This part tops the welded frame of a massage cabinet. It carries a robot arm on a slope and a screen post on a level deck. Datum: the post's axis on the deck's top face, x forward, y left.

- Post: leads through a 24 mm bore; three M5 screws from below at radius 17.5, at 60, 180 and 300°.
- Hose gland, bore 26: at x 8, y 80; M5 screws 26 to each side in y.
- Stop switch leads: pass at x −26, y −45.
- Arm foot, 158 across: centre at x 236, 53 below the deck, facing 25° forward. Four M8 on a 140 circle at 30, 150, 210 and 330° from downhill, driven from above; 6 mm dowels at 90 and 270°; cables through the middle.
- Uprights, welded underneath: outer flanks at y ±145; end faces at x −64, and 84 downhill of the arm's centre.

Cables run beyond y ±155. The arm brings 112 N m in any direction, 180 at peak.

Deck and slope differ by a single angle, so one sheet with one bend does both jobs and needs no weld across the load path. It is 8 mm mild steel, 290 mm wide to match the uprights' flanks. The inside bend radius is 10 mm.

The bend lies 125 mm uphill of the arm's centre, well clear of the 79 mm foot radius. The edges run 4 mm past the rear uprights and 12 mm past the front ones, for welding.

At 112 N m the most loaded M8 pulls about 480 N, so threads cut straight into 8 mm are ample and no nuts are needed below. These threads and the 6.1 mm dowel holes are drilled after welding, because the heat would move them. A 40 mm hole passes the arm's cables.

The deck's holes are less critical and are laser cut in the blank: 24 mm under the post, 30 mm under the gland, 36 mm for the stop switch leads, and 5.5 mm for the screws.

The part in CadQuery (millimetres):

```python
"""Arm plate. The deck under the screen post, bent down to carry the arm.

Drawn at its place in the cabinet, with z up from the floor: the brief's datum lies at (-258, 0, 1015)."""

import math
import cadquery as cq

TILT = 25  # lean of the base axis toward the couch
SHOULDER_Z = 1010  # where the base axis leaves the black panel
SEAM_SUNK = 3  # the seam of J1 lies this far under the panel
FOOT_H = 50
FOOT_PCD = 140
SKIN = 3  # wall of the formed covers
HALF_WIDTH = 210
TOP_Z = 1080
POST_AT = (-258, 0)
POST_BORE = 24  # through post and deck, for the plugs of the screen's leads
GLAND_AT, STOP_AT = (-250, 80), (-310, -45)
STEEL = 8
STAND_OFF = 62  # between the frame and the covers
FRAME_Y = HALF_WIDTH - SKIN - STAND_OFF  # the frame's outer faces
DECK_Z = TOP_Z - SKIN - STAND_OFF
CLEAR = {2: 2.4, 2.5: 2.9, 3: 3.4, 4: 4.5, 5: 5.5, 6: 6.6, 8: 9, 10: 11, 12: 13.5}


def sin(a):
    return math.sin(math.radians(a))


def cos(a):
    return math.cos(math.radians(a))


def tan(a):
    return math.tan(math.radians(a))


def polar(r, a):
    return (r * cos(a), r * sin(a))


FOOT_BOLTS = [polar(FOOT_PCD / 2, a) for a in (30, 150, 210, 330)]  # a straight driver passes the housing of J1 and its port from above
FOOT_DOWELS = [polar(FOOT_PCD / 2, a) for a in (90, 270)]
FOOT_DROP = SEAM_SUNK + FOOT_H
FOOT = cq.Plane(
    origin=(-FOOT_DROP * sin(TILT), 0, SHOULDER_Z - FOOT_DROP * cos(TILT)),
    xDir=(cos(TILT), 0, -sin(TILT)),
    normal=(sin(TILT), 0, cos(TILT)),
)  # the arm's mounting face
BEND_R = 10
DECK_REAR, PLATE_FRONT = -326, 96  # the arm plate ends at this x, and this far down the slope from the arm's axis


def under_plate(x, below=STEEL):
    """The height of the arm plate's sloped part, so far below its top."""
    return FOOT.origin.z - (x - FOOT.origin.x) * tan(TILT) - below / cos(TILT)


def knee_x(below=STEEL):
    return (under_plate(0, below) - DECK_Z + below) / tan(TILT)


POST_BOLTS = [(POST_AT[0] + x, POST_AT[1] + y) for x, y in (polar(17.5, a) for a in (60, 180, 300))]
GLAND_BOLTS = [(GLAND_AT[0], GLAND_AT[1] + y) for y in (26, -26)]
STOP_WINDOW = (STOP_AT[0] + 26, STOP_AT[1])

ends = [FOOT.toWorldCoords((PLATE_FRONT, 0, -below)) for below in (STEEL, 0)]
side = [
    (DECK_REAR, DECK_Z - STEEL),
    (knee_x(), DECK_Z - STEEL),
    *((p.x, p.z) for p in ends),
    (knee_x(0), DECK_Z),
    (DECK_REAR, DECK_Z),
]

plate = (
    cq.Workplane("XZ")
    .polyline(side)
    .close()
    .extrude(FRAME_Y, both=True)
    .edges("|Y")
    .edges(cq.selectors.NearestToPointSelector((knee_x(), 0, DECK_Z - STEEL)))
    .fillet(BEND_R)
    .edges("|Y")
    .edges(cq.selectors.NearestToPointSelector((knee_x(0), 0, DECK_Z)))
    .fillet(BEND_R + STEEL)
)

# Cut with the blank
plate = (
    plate.copyWorkplane(cq.Workplane("XY", origin=(0, 0, DECK_Z)))
    .pushPoints(POST_BOLTS + GLAND_BOLTS)
    .hole(CLEAR[5])
    .pushPoints([POST_AT])
    .hole(POST_BORE)
    .pushPoints([GLAND_AT])
    .hole(30)
    .pushPoints([STOP_WINDOW])
    .hole(36)
)

# The arm's bolts, bore and dowels, square to the slope
plate = (
    plate.copyWorkplane(cq.Workplane(FOOT))
    .pushPoints(FOOT_BOLTS)
    .hole(8)
    .pushPoints([(0, 0)])
    .hole(40)
    .pushPoints(FOOT_DOWELS)
    .hole(6.1)
)

result = plate
```
